The wires through a robot's wrist joint twist by a full turn each way. I need a part behind the drive that holds them on the joint's axis, so that the twist never reaches the plugs.

A rubber grommet grips the wires. It needs a round hole of 11.5 mm on the axis, in material 1.5 mm thick. In front lies an encoder board, 52 mm across, held by three M3 posts on a 45 mm circle at 90°, 210° and 330°. The posts' screws are yours to use; washers keep you 0.5 mm off the board. The board's plug stands at 150°, 19 mm from the axis, 10 × 4.5 and 5 high, and must come out with your part in place. Allow a pull of 50 N along the wires. The place is dry and closed. Quantity: 1,200 a year.

Everything here lies in one plane, so a flat plate will do: galvanised DX51D, 1.5 mm thick as the grommet asks, cut on the laser and tumbled so that no burr nicks a wire.

A ring 19.5 across surrounds the 11.5 hole, with 4 mm of metal all round. Three arms, 7 wide, run out to the posts and share the board's screws through 3.2 holes. A full disc would cover the plug; the gap between two arms leaves it free.

Under 50 N each arm takes 17 N at 12.8 mm from the ring. Its section modulus is 7 × 1.5² ÷ 6 = 2.6 mm³, so the stress is about 80 MPa, which mild steel sheet bears. The corners between arms and ring have a 2 mm radius.

The model, in FreeCAD:

```python
"""Wrist harness clamp."""

import math
import FreeCAD as App
import Part
from FreeCAD import Vector

CLAMP, CLAMP_ARM, CLAMP_RIM = 1.5, 7, 4  # the plate that holds the harness behind each drive: thickness, width of its arms and of its ring


class Module:
    """The sizes of one two-axis module. Its two drives are alike."""

    def __init__(self, tube_bore, post_circle):
        self.tube_bore = tube_bore
        self.post_circle = post_circle


WRIST = Module(tube_bore=11.5, post_circle=45)
POST_ANGLE = 90


def polar(r, angle):
    return r * math.cos(math.radians(angle)), r * math.sin(math.radians(angle))


def ring_of(circle, count, start=0):
    return [polar(circle / 2, start + 360 * k / count) for k in range(count)]


def post_holes(m):
    return ring_of(m.post_circle, 3, POST_ANGLE)


m = WRIST

rim = m.tube_bore / 2 + CLAMP_RIM
reach = m.post_circle / 2
half = CLAMP_ARM / 2
fillet = 2

# One arm along +x: its fillets touch the ring at on_rim and the arm's sides at on_arm
centre = Vector(math.sqrt((rim + fillet) ** 2 - (half + fillet) ** 2), half + fillet, 0)
on_rim = centre * (rim / (rim + fillet))
on_arm = Vector(centre.x, half, 0)
middle = centre + ((on_rim - centre) + (on_arm - centre)).normalize() * fillet


def below(p):
    return Vector(p.x, -p.y, p.z)


outline = []
for k in range(3):
    turn = App.Rotation(Vector(0, 0, 1), POST_ANGLE + 120 * k)
    following = App.Rotation(Vector(0, 0, 1), POST_ANGLE + 120 * (k + 1))

    def place(*points):
        return [turn.multVec(p) for p in points]

    outline += [
        Part.Arc(*place(below(on_rim), below(middle), below(on_arm))).toShape(),
        Part.LineSegment(*place(below(on_arm), Vector(reach, -half, 0))).toShape(),
        Part.Arc(*place(Vector(reach, -half, 0), Vector(reach + half, 0, 0), Vector(reach, half, 0))).toShape(),
        Part.LineSegment(*place(Vector(reach, half, 0), on_arm)).toShape(),
        Part.Arc(*place(on_arm, middle, on_rim)).toShape(),
        Part.Arc(*place(on_rim, Vector(*polar(rim, 60), 0)), following.multVec(below(on_rim))).toShape(),
    ]

clamp = Part.Face(Part.Wire(outline)).extrude(Vector(0, 0, CLAMP))
clamp = clamp.cut(Part.makeCylinder(m.tube_bore / 2, CLAMP))
for x, y in post_holes(m):
    clamp = clamp.cut(Part.makeCylinder(3.2 / 2, CLAMP, Vector(x, y, 0)))

result = clamp
Part.show(result)
```
